A servo motor's shaft carries the magnet rotor and drives the machine with up to 55 N m at up to 3,000 rpm. Taking the flange face as zero and the rear as positive, the machine grips a plain 35 mm end that projects 79 mm. A 38 mm lip seal runs between −3.5 and 3.5 mm. A 40 mm bearing with a 1.75 mm snap ring in front of it sits from 10 to 33 mm, and a 30 mm bearing from 136 to 152 mm. The rotor core has a 45 mm bore, lies between 40 and 119 mm, and takes a 14 × 9 × 70 mm key and an M40 × 1.5 nut 11 mm thick. At 159 mm a coupling tongue, 6 mm wide and 3.5 mm high, engages square to the key, with a 3.8 mm centring pin. The machine pulls with 1,960 N at −39.5 mm and pushes with 590 N. Yearly need: 30,000.

Stiffness and fits govern here, not strength. Bending at the front bearing is 1,960 × 61 / 6,283 = 19 MPa, and 55 N m twists the 35 mm end at 6.5 MPa. C45 bar is ample, and it hardens where the seal's lip runs.

The diameters step down both ways from a 52 mm collar between 33 and 40 mm, so every piece slides on from its own end. The collar stops the front bearing on one side and the core on the other. The core's seat ends at 118 mm, 1 mm short of the nut, so the nut always clamps the core.

The keyway is 5.5 mm deep. The coupling slot is milled square to it, which fixes the angle between magnets and position sensor. A 4.2 mm hole beneath the slot takes the coupling's pin.

Centres in both ends let the bearing seats and seal land be ground true to each other. Reliefs at the shoulders let the rings seat fully. The output end has an M8 thread.

The part in CadQuery (millimetres):

```python
"""Shaft."""

from math import radians, tan
import cadquery as cq

FRONT_L = 42
STACK_L = 75
EDGE = 0.5  # lead-in chamfers
PILOT_H = 4
FRONT_BEARING = (40, 90, 23)  # 6308
FRONT_BEARING_Z = 10
KEEPER_FACE = -3.5
SEAL = (38, 55, 7)
SEAL_BACK = KEEPER_FACE + SEAL[2]  # its open side faces the machine
REAR_BEARING = (30, 62, 16)  # 6206
REAR_BEARING_Z = 136
ROTOR_BORE = 45
PLATE_T = 2
KEY = (14, 9, 70)
KEY_SINK = 5.5
NUT_THREAD = 40
NUT_T = 11
NUT_DRAW = 1  # the core's seat ends short of the nut, which so clamps the shortest core
SHAFT_D, SHAFT_OUT = 35, 79
SHAFT_THREAD, SHAFT_TAP = 8, 20
COLLAR, REAR_SHOULDER, STUB_D, SHAFT_END = 52, 36, 24, 159
SNAP_GROOVE, SNAP_T, SNAP_PLAY = 37.5, 1.75, 0.1  # DIN 471 - 40
JOURNAL_GRIP = 0.005
SLIP = 0.04
TONGUE_W = 6
TONGUE_H = 3.5
PIP_HOLE = (4.2, 9.5)
Z_REAR = FRONT_L + STACK_L
Z_NUT = Z_REAR + PLATE_T


def revolved(profile):
    """A solid of revolution through corners (r, z)."""
    return cq.Workplane("XZ").polyline(profile).close().revolve(360, (0, 0, 0), (0, 1, 0))


COARSE = {2: 0.4, 2.5: 0.45, 3: 0.5, 4: 0.7, 5: 0.8, 6: 1, 8: 1.25}
TAP_DRILL = {2: 1.6, 2.5: 2.05, 3: 2.5, 4: 3.3, 5: 4.2, 6: 5, 8: 6.8}
MOUTH = 0.3
RUN_OUT = 2
POINT = 140


def drill_tip(d):
    return d / 2 / tan(radians(POINT / 2))


def blind_hole(d, drill, z, depth, room):
    """A tapped or reamed hole from z, with the drill's run-out and point under it. The depth has the sign of its way."""
    way = 1 if depth > 0 else -1
    floor = z + depth + way * room
    return revolved([(0, z - way), (d / 2 + MOUTH, z - way), (d / 2 + MOUTH, z), (d / 2, z + way * MOUTH), (d / 2, z + depth),
                     (drill / 2, z + depth), (drill / 2, floor), (0, floor + way * drill_tip(drill))])


def tapped(d, z, depth):
    return blind_hole(d, TAP_DRILL[d], z, depth, RUN_OUT * COARSE[d])


KEY_Z = FRONT_L + STACK_L / 2
SNAP_Z = FRONT_BEARING_Z - SNAP_T - SNAP_PLAY
COLLAR_Z = FRONT_BEARING_Z + FRONT_BEARING[2]
SEAL_LAND = (-PILOT_H - 1, SEAL_BACK + 1.5)
THREAD_Z = (Z_NUT - NUT_DRAW, Z_NUT + NUT_T + 2)
RELIEF = (NUT_THREAD - 2.4, 2.5)  # of the nut's thread: diameter, width
FRONT_JOURNAL, REAR_JOURNAL, CORE_SEAT = FRONT_BEARING[0] + JOURNAL_GRIP, REAR_BEARING[0] + JOURNAL_GRIP, ROTOR_BORE - SLIP
SHAFT_FRONT = [  # from the output end to the collar
    (SHAFT_D / 2 - 1, -SHAFT_OUT), (SHAFT_D / 2, 1 - SHAFT_OUT), (SHAFT_D / 2, SEAL_LAND[0] - 3), (SEAL[0] / 2, SEAL_LAND[0]), (SEAL[0] / 2, SEAL_LAND[1] - 1),
    (FRONT_JOURNAL / 2, SEAL_LAND[1]), (FRONT_JOURNAL / 2, COLLAR_Z),
    (COLLAR / 2 - EDGE, COLLAR_Z), (COLLAR / 2, COLLAR_Z + EDGE), (COLLAR / 2, FRONT_L - PLATE_T)]
SHAFT_REAR = [  # from the encoder's end to the collar
    (STUB_D / 2 - EDGE, SHAFT_END), (STUB_D / 2, SHAFT_END - EDGE), (STUB_D / 2, REAR_BEARING_Z + REAR_BEARING[2] + 1), (REAR_JOURNAL / 2 - EDGE, REAR_BEARING_Z + REAR_BEARING[2] + 1),
    (REAR_JOURNAL / 2, REAR_BEARING_Z + REAR_BEARING[2]), (REAR_JOURNAL / 2, REAR_BEARING_Z), (REAR_SHOULDER / 2, REAR_BEARING_Z), (REAR_SHOULDER / 2, THREAD_Z[1]),
    (NUT_THREAD / 2 - 1.2, THREAD_Z[1]), (NUT_THREAD / 2, THREAD_Z[1] - 1.2), (NUT_THREAD / 2, THREAD_Z[0]), (CORE_SEAT / 2 - EDGE, THREAD_Z[0]),
    (CORE_SEAT / 2, THREAD_Z[0] - EDGE), (CORE_SEAT / 2, FRONT_L - PLATE_T)]
SHAFT_GROOVES = {  # diameter, from, to
    "snap ring": (SNAP_GROOVE, SNAP_Z, FRONT_BEARING_Z),
    "front journal": (FRONT_BEARING[0] - 0.5, COLLAR_Z - 1.5, COLLAR_Z),
    "core seat": (ROTOR_BORE - 0.5, FRONT_L - PLATE_T, FRONT_L - PLATE_T + 1),
    "thread": (RELIEF[0], THREAD_Z[0], THREAD_Z[0] + RELIEF[1]),
    "rear journal": (REAR_BEARING[0] - 0.5, REAR_BEARING_Z, REAR_BEARING_Z + 1.5)}
CENTRE_D = 11  # 60 degree centres at the shaft's ends


def centre_hole(d, z, way):
    return revolved([(0, z), (d / 2, z), (0, z + way * d / 2 / tan(radians(30)))])


def coupling_slot():
    """A slot along y with its lead-ins, from z = 0 down."""
    half = TONGUE_W / 2
    return (
        cq.Workplane("XZ")
        .polyline([(half + EDGE, 0), (half, -EDGE), (half, -TONGUE_H), (-half, -TONGUE_H), (-half, -EDGE), (-half - EDGE, 0)])
        .close()
        .extrude(STUB_D, both=True)
    )


def tube(bore, outside, z0, z1):
    return revolved([(bore / 2, z0), (outside / 2, z0), (outside / 2, z1), (bore / 2, z1)])


shaft = revolved([(0, -SHAFT_OUT), *SHAFT_FRONT, *SHAFT_REAR[::-1], (0, SHAFT_END)])
for d, z0, z1 in SHAFT_GROOVES.values():
    shaft = shaft.cut(tube(d, COLLAR - 1, z0, z1))
shaft = shaft.cut(tapped(SHAFT_THREAD, -SHAFT_OUT, SHAFT_TAP))
shaft = shaft.cut(centre_hole(CENTRE_D, -SHAFT_OUT, 1))
shaft = shaft.cut(centre_hole(CENTRE_D, SHAFT_END, -1))
floor = SHAFT_END - PIP_HOLE[1]
shaft = shaft.cut(revolved([(0, SHAFT_END), (PIP_HOLE[0] / 2, SHAFT_END), (PIP_HOLE[0] / 2, floor), (0, floor - drill_tip(PIP_HOLE[0]))]))
keyway = (
    cq.Workplane("YZ")
    .workplane(offset=ROTOR_BORE / 2 - KEY_SINK)
    .center(0, KEY_Z)
    .slot2D(KEY[2], KEY[0], 90)
    .extrude(KEY[1])
)
shaft = shaft.cut(keyway)
shaft = shaft.cut(coupling_slot().translate((0, 0, SHAFT_END)))

result = shaft
```
